This part closes the rod end of a hydraulic cylinder with a 50 mm bore, guides its 28 mm rod and keeps oil in and dirt out.

Measured from the face of the cylinder head:
- The head is 76 mm square with a 50 mm bore, 30 mm deep.
- Four M10 tie rods stand on a square of 56 mm, reach 26 mm beyond the face and take nuts 8.4 mm high.
- The rod's clevis comes as close as 44 mm.
- Seals to house: rod seal 28 × 36 × 6.3, press-in wiper 28 × 36 × 5, O-ring 45 × 3 against the head's bore.

Pressure is 100 bar, and the stroke 150 mm at up to 53 mm/s. At its end the piston stops against the head, which then bears on this part. Both ends of the cylinder are pinned, so side load is slight. Scale and dust settle on the rod. Four to a machine make 400 a year.

The rod runs directly in this part, so I want a metal that slides well on chrome. Ductile iron does, and it comes as continuously cast square bar that suits the 76 mm head. Register and rod bore are turned in one chucking, which keeps the rod in line with the cylinder.

The flange is 15 mm thick, with four 11 mm holes. The worst load comes at the end of the stroke, when the piston pushes the head against it with 1,963 mm² × 10 MPa = 19.6 kN, or 4.9 kN for each tie rod.

A 28 mm long spigot of 49.94 mm enters the head. Its O-ring groove has a root of 45.2 mm, which squeezes the 3 mm cord by about a fifth. The bore is 28.1 mm, with 20 mm of guiding length inside the rod seal's groove. The wiper sits in an open 36 × 5 recess at the outer end, where it can be pressed in last.

The model, in FreeCAD:

```python
"""Cylinder gland. Guides the rod, and carries its seal and wiper."""

import FreeCAD as App
import Part
from FreeCAD import Vector

SIDES = (-1, 1)
UP = Vector(0, 0, 1)
CLEAR = {4: 4.5, 5: 5.5, 6: 6.6, 8: 9, 10: 11, 12: 13.5, 16: 17.5}
BORE = 50
ROD_D = 28
CYL_HEAD = 76
CYL_CORNER = 5
GLAND_T = 15
GLAND_NOSE = 28
RING_GROOVE = (45.2, 4)
RING_BACK = 6
TIE_RODS = [(x, y) for x in (-28, 28) for y in (-28, 28)]
ROD_SEAL = (ROD_D, 36, 6.3)
WIPER = (ROD_D, 36, 5)
ROD_SEAL_Z = -8


def turned(profile):
    """Revolves the (radius, z) profile about z."""
    points = [Vector(r, 0, z) for r, z in profile]
    face = Part.Face(Part.makePolygon(points + points[:1]))
    return face.revolve(Vector(0, 0, 0), UP, 360)


def spigot(root, length):
    """Seals in the bore with an O-ring; it stands on the height root, and points down if its length is negative."""
    way, r, tip = (1 if length > 0 else -1), BORE / 2 - 0.03, root + length
    floor, (near, far) = RING_GROOVE[0] / 2, (tip - way * (RING_BACK - s * RING_GROOVE[1] / 2) for s in SIDES)
    return turned([(0, root), (r, root), (r, near), (floor, near), (floor, far), (r, far), (r, tip - way), (r - 1, tip), (0, tip)])


head = Part.makeBox(CYL_HEAD, CYL_HEAD, GLAND_T, Vector(-CYL_HEAD / 2, -CYL_HEAD / 2, 0))
corners = [e for e in head.Edges if e.BoundBox.ZLength > GLAND_T / 2]
head = head.makeFillet(CYL_CORNER, corners)
gland = head.fuse(spigot(0, -GLAND_NOSE)).removeSplitter()

cuts = [
    Part.makeCylinder((ROD_D + 0.1) / 2, GLAND_T + GLAND_NOSE, Vector(0, 0, -GLAND_NOSE)),
    Part.makeCylinder(WIPER[1] / 2, WIPER[2], Vector(0, 0, GLAND_T - WIPER[2])),
    Part.makeCylinder(ROD_SEAL[1] / 2, ROD_SEAL[2], Vector(0, 0, ROD_SEAL_Z)),
]
cuts += [Part.makeCylinder(CLEAR[10] / 2, GLAND_T, Vector(x, y, 0)) for x, y in TIE_RODS]
for tool in cuts:
    gland = gland.cut(tool)

result = gland.removeSplitter()
Part.show(result)
```
